A stabilised drone camera of under 0.9 kg tilts inside a fork, and this is the fork's lower half. Measure from the tilt axis, with x forward and y left; the halves meet at z = 0. Motor and bearing faces stand at y = ±55, and the roll motor's face at x = -78. Each has four M2 threads on an 18 mm circle, two of them below z = 0, and wires pass along the axis at each motor. The upper half has M2 threads at (-22, ±62.4) and (-74.4, ±36).

Round covers with 24.9 mm spigots close the fork's outer sides over the tilt screws. The camera is 96 mm wide over its screw heads and sweeps a 62 mm radius. A landing loads it at 3 g, and any flexing blurs the picture. Outdoor use, 20,000 a year.

Stiffness governs this piece. At 3 g the camera weighs 26 N, or 13 N a side. Over 67 mm that is 0.9 N·m, only about 2 MPa in the closed fork. So each half is a thin channel, and screwing the two together makes a light box, 11 mm wide and 22 mm high, with the wires inside.

A380 is die-cast flat with walls near 1.4 mm, and two slides form the 25 mm cups at the tilt axis. There the metal is left solid behind the cups, with a 2 mm floor under the screw heads and a small channel for the wires. The seats are cast with extra metal and machined to 55 mm, since they set the fit across the camera. The roll motor's seat is 9 mm high along the die's pull, and would drag in the die without draft. So it is cast with 1° of draft, 0.4 mm proud at its lower edge and 0.56 mm at z = 0, and milled to x = -78 as well.

The rear bar's inner face lies at x = -67, 5 mm clear of the camera's sweep. Four deep wells take the heads of the M2 screws from below. Left round, the bosses of the two rear wells would stand 0.2 mm out of the rear wall near its lower edge, an undercut that catches in the die. So they are trimmed to end within the wall, which leaves 0.9 mm of metal outside each well down to the bevel. There the mouths of these two wells nick the outer edge by 0.5 mm, clear of the screw heads, which sit 4 mm higher.

CAD program (CadQuery, mm):

```python
"""Yoke lower."""

import cadquery as cq
from math import cos, radians, sin, tan

DRAFT = 1
ROLL_BACK = 78
YOKE_HALF = 55
DRIVE_CIRCLE = 18
YOKE_H, YOKE_T, YOKE_SCREWS = 11, 11, [(-22, 62.4), (3.6 - ROLL_BACK, 36)]


def rect(x0, x1, y0, y1):
    return [(x0, y0), (x1, y0), (x1, y1), (x0, y1)]


def about(x, y, w, h):
    return rect(x - w / 2, x + w / 2, y - h / 2, y + h / 2)


def slope(degrees):
    return tan(radians(degrees))


def turning(points):
    return 1 if sum(a[0] * b[1] - b[0] * a[1] for a, b in zip(points, [*points[1:], points[0]])) > 0 else -1


def inset(points, by):
    """A counterclockwise polygon with each side moved inward."""
    moved = []
    corners = [cq.Vector(*p, 0) for p in points]
    for k, p in enumerate(corners):
        a, b = (p - corners[k - 1]).normalized(), (corners[(k + 1) % len(corners)] - p).normalized()
        mitre = (a + b) * (by / (1 + a.dot(b)))
        moved.append((p.x - mitre.y, p.y + mitre.x))
    return moved


def rounded(points, radii, z):
    """The wire of a polygon at height z with its corners rounded, one radius for each corner."""
    corners = [cq.Vector(*p, z) for p in points]
    turns = []
    for k, (p, radius) in enumerate(zip(corners, radii)):
        a, b = (corners[k - 1] - p).normalized(), (corners[(k + 1) % len(corners)] - p).normalized()
        half = a.getAngle(b) / 2
        turns.append([p + a * (radius / tan(half)), p + (a + b).normalized() * (radius / sin(half) - radius), p + b * (radius / tan(half))] if radius else [p])
    edges = []
    for turn, following in zip(turns, [*turns[1:], turns[0]]):
        if len(turn) > 1:
            edges.append(cq.Edge.makeThreePointArc(*turn))
        edges.append(cq.Edge.makeLine(turn[-1], following[0]))
    return cq.Wire.assembleEdges(edges)


def ruled(wires):
    """A ruled loft whose flat sides are true planes."""
    faces = [
        f if any(e.geomType() == "CIRCLE" for e in f.Edges()) else cq.Face.makeFromWires(f.outerWire())
        for f in cq.Solid.makeLoft(wires, True).Faces()
    ]
    return cq.Workplane(obj=cq.Solid.makeSolid(cq.Shell.makeShell(faces)))


def pad(points, z0, z1, r=0, draft=DRAFT):
    """A rounded polygon from z0 to z1; it narrows on the way by the draft."""
    by = abs(z1 - z0) * slope(draft)
    convex = [turning([points[k - 1], p, points[(k + 1) % len(points)]]) for k, p in enumerate(points)]
    radii = [max(r - by * c, 0.2) if r else 0 for c in convex]
    return ruled([rounded(points, [r] * len(points), z0), rounded(inset(points, by), radii, z1)])


def peg(spots, d, z0, z1, draft=DRAFT):
    """A round peg on each spot; it narrows from z0 up to z1 by the draft."""
    cone = cq.Solid.makeCone(d / 2, d / 2 - (z1 - z0) * slope(draft), z1 - z0, cq.Vector(0, 0, z0))
    return cq.Workplane("XY").pushPoints(spots).eachpoint(lambda at: cone.moved(at), combine=True)


YOKE_OUT, ROLL_SEAT = YOKE_HALF + YOKE_T, (39, 18)
YOKE_SPOTS = [(x, s * y) for x, y in YOKE_SCREWS for s in (1, -1)]

half = [(-6, YOKE_HALF + 0.3), (-6, YOKE_OUT), (21 - ROLL_BACK, YOKE_OUT), (-ROLL_BACK + 0.3, 42)]
inner = [(-ROLL_BACK + YOKE_T, 39), (25.5 - ROLL_BACK, YOKE_HALF + 0.3)]
plan = half + [(x, -y) for x, y in reversed(inner + half)] + inner
levels = [(0, plan), (1.5 - YOKE_H, inset(plan, 0.2)), (-YOKE_H, inset(plan, 1.6))]
part = ruled([rounded(points, [3] * len(points), z) for z, points in levels])

# pitch axes
pivots = (
    cq.Workplane("XZ", origin=(0, -YOKE_HALF, 0))
    .circle(14)
    .extrude(YOKE_T + 0.3)
    .mirror("XZ", union=True)
)
part = part.union(pivots)

# seat on the roll motor, with draft
seat_y, seat_z = ROLL_SEAT[0] / 2, ROLL_SEAT[1] / 2
seat_top = seat_y + seat_z * slope(DRAFT)
seat = (
    cq.Workplane("YZ", origin=(-ROLL_BACK, 0, 0))
    .polyline([(-seat_y, -seat_z), (seat_y, -seat_z), (seat_top, 0), (-seat_top, 0)])
    .close()
    .extrude(1)
)
part = part.union(seat)
part = part.cut(cq.Workplane("XY").box(120, 160, 20, centered=(True, True, False)).translate((-30, 0, 0)))

# the pocket ends short of the pitch axes
ends = (
    cq.Workplane("XZ")
    .polyline([(-15.4, -12), (0, -12), (0, 1), (-15.4 + 13 * slope(2), 1)])
    .close()
    .extrude(80, both=True)
)
part = part.cut(pad(inset(plan, 1.4), 0.1, 1.5 - YOKE_H, 1.5, 2).cut(ends))

# pitch cups and their holes
cups = (
    peg([(0, 0)], 25, -YOKE_OUT - 0.4, -YOKE_HALF - 2, 2)
    .rotate((0, 0, 0), (1, 0, 0), 90)
    .mirror("XZ", union=True)
)
part = part.cut(cups)
across = DRIVE_CIRCLE / 2 * cos(radians(45))
holes = [(-across, -across), (across, -across)]
pitch_face = cq.Workplane("XZ", origin=(0, 1 - YOKE_HALF, 0))
part = part.cut(pitch_face.circle(2.5).extrude(4).mirror("XZ", union=True))
part = part.cut(pitch_face.pushPoints(holes).circle(1.25).extrude(4).mirror("XZ", union=True))

for s in (1, -1):
    part = part.cut(pad(about(-14, s * (YOKE_HALF + 5), 6, 5), 0.1, -2.5, draft=3))  # cable way
part = part.cut(cq.Workplane("YZ", origin=(-ROLL_BACK - 1, 0, 0)).circle(2.5).extrude(4))

within = (
    cq.Workplane("XY")
    .box(ROLL_BACK - 1, 160, YOKE_H + 1, centered=(False, True, False))
    .translate((1 - ROLL_BACK, 0, -YOKE_H))
)
bosses = peg(YOKE_SPOTS, 6.6, 1.4 - YOKE_H, 0, 1.5).intersect(within)  # the rear ones end within the wall
part = part.union(bosses)
part = part.cut(peg(YOKE_SPOTS, 4.4, -YOKE_H - 0.1, -4, 1.5))

part = part.cut(cq.Workplane("YZ", origin=(-ROLL_BACK - 1, 0, 0)).pushPoints(holes).circle(1.15).extrude(4))
part = part.cut(cq.Workplane("YZ", origin=(-ROLL_BACK + 1.6, 0, 0)).pushPoints(holes).circle(2).extrude(YOKE_T - 0.6))
part = part.cut(cq.Workplane("XY", origin=(0, 0, -5)).pushPoints(YOKE_SPOTS).circle(1.15).extrude(6))

result = part
```
